- Joins a propeller to its 3 mm steel shaft, so that the propeller can be changed at home.
- Datum: top face of the upper bearing, z = 0.
- Bearing: inner ring 4.3 mm outside, turning with the shaft; the outer ring stands still. Keep 0.3 mm of end float above it.
- Shaft: 3 mm up to z = 0.5, then tapering to 2.8 mm at z = 0.8. Its knurled tip, 2.8 mm, ends at z = 5.9.
- Propeller: a hexagon socket, open from z = 7, where it is 4.88 mm across flats, up to a seat at z = 12, where it is 4.78 mm. Above the seat is a 1.2 mm roof, through which a 1.7 x 6 mm thread-forming screw comes down.
- 19.6 mN·m and 1.45 N of lift at 6,000 rpm.
- 360,000 a year.

Torque and lift take separate paths here. A hexagon turns the propeller, so the screw only has to hold it down. It is 4.8 mm across flats at the shoulder and narrows to 4.69 mm at its top, which leaves 0.08 mm of play in the tapered socket. The hexagon is 5.1 mm long and the socket 5 mm deep. The propeller therefore seats on the adaptor's top and stays 0.1 mm off the shoulder.

The 2.72 mm bore presses onto the knurled tip. It is 5.6 mm deep, so that it bottoms on the shaft 0.3 mm above the bearing. A 4.3 mm foot faces the inner ring only, and the 6.5 mm body starts 0.5 mm higher, clear of the standing outer ring.

The bore's mouth is 3.1 mm across and 0.6 mm deep, to clear the thicker part of the shaft, which ends 0.5 mm inside the foot. With only a lead-in 0.3 mm deep, the overlap there would reach 0.2 mm across, against 0.08 mm on the tip, so the adaptor could stick before it bottoms, or split its foot. The mouth leaves the foot a 0.6 mm wall.

Above the bore, 6.1 mm of 1.35 mm pilot hole takes the 4.8 mm of screw that reaches it.

I mould it in acetal, which is tough enough for the press fit and takes a screw repeatedly. Most walls round bore and pilot are 1.7 to 1.9 mm. The mould parts at the shoulder.

The part in CadQuery (millimetres):

```python
"""Hub adaptor. Here z = 0 is its underside, 0.3 mm above the top face of the upper bearing."""

import math
import cadquery as cq

DRAFT = 1
SMALL_PILOT = 1.35
SHAFT_D, SHAFT_L = 3, 28
TIP_D = 2.8
ADAPTOR_BORE = TIP_D - 0.08
INNER_RING_D = 4.3
END_FLOAT = 0.3  # the shaft slides in both bearings, and its tip stops the adaptor this far above the upper one
GEAR_HUB_L = 4.4
CARRIER_Z = 135.3
TOWER_H = 17.7
GEAR_Z = CARRIER_Z - GEAR_HUB_L
ADAPTOR_Z = CARRIER_Z + TOWER_H + END_FLOAT
ADAPTOR_D, ADAPTOR_L, HEX_AF, HEX_L = 6.5, 11.7, 4.8, 5


def tan(angle):
    return math.tan(math.radians(angle))


shoulder, socket = ADAPTOR_L - HEX_L - 0.1, GEAR_Z + SHAFT_L - ADAPTOR_Z

hexagon = (
    cq.Workplane("XY", origin=(0, 0, shoulder))
    .polygon(6, HEX_AF / math.cos(math.radians(30)))
    .extrude(ADAPTOR_L - shoulder, taper=0.6)
)

adaptor = (
    cq.Workplane("XZ")
    .polyline([
        (0, 0),
        (INNER_RING_D / 2, 0),
        (INNER_RING_D / 2, 0.5),
        (ADAPTOR_D / 2 - (shoulder - 0.5) * tan(DRAFT), 0.5),
        (ADAPTOR_D / 2, shoulder),
        (0, shoulder),
    ])
    .close()
    .revolve(360, (0, 0, 0), (0, 1, 0))
    .union(hexagon)
    .faces(">Z").edges().chamfer(0.3)
    .faces("<Z").workplane().hole(ADAPTOR_BORE, socket)
    .faces("<Z").workplane().hole(SHAFT_D + 0.1, 0.6)  # the mouth clears the shaft's thicker part and its taper
    .faces("<Z").workplane().hole(SMALL_PILOT)
)

result = adaptor
```
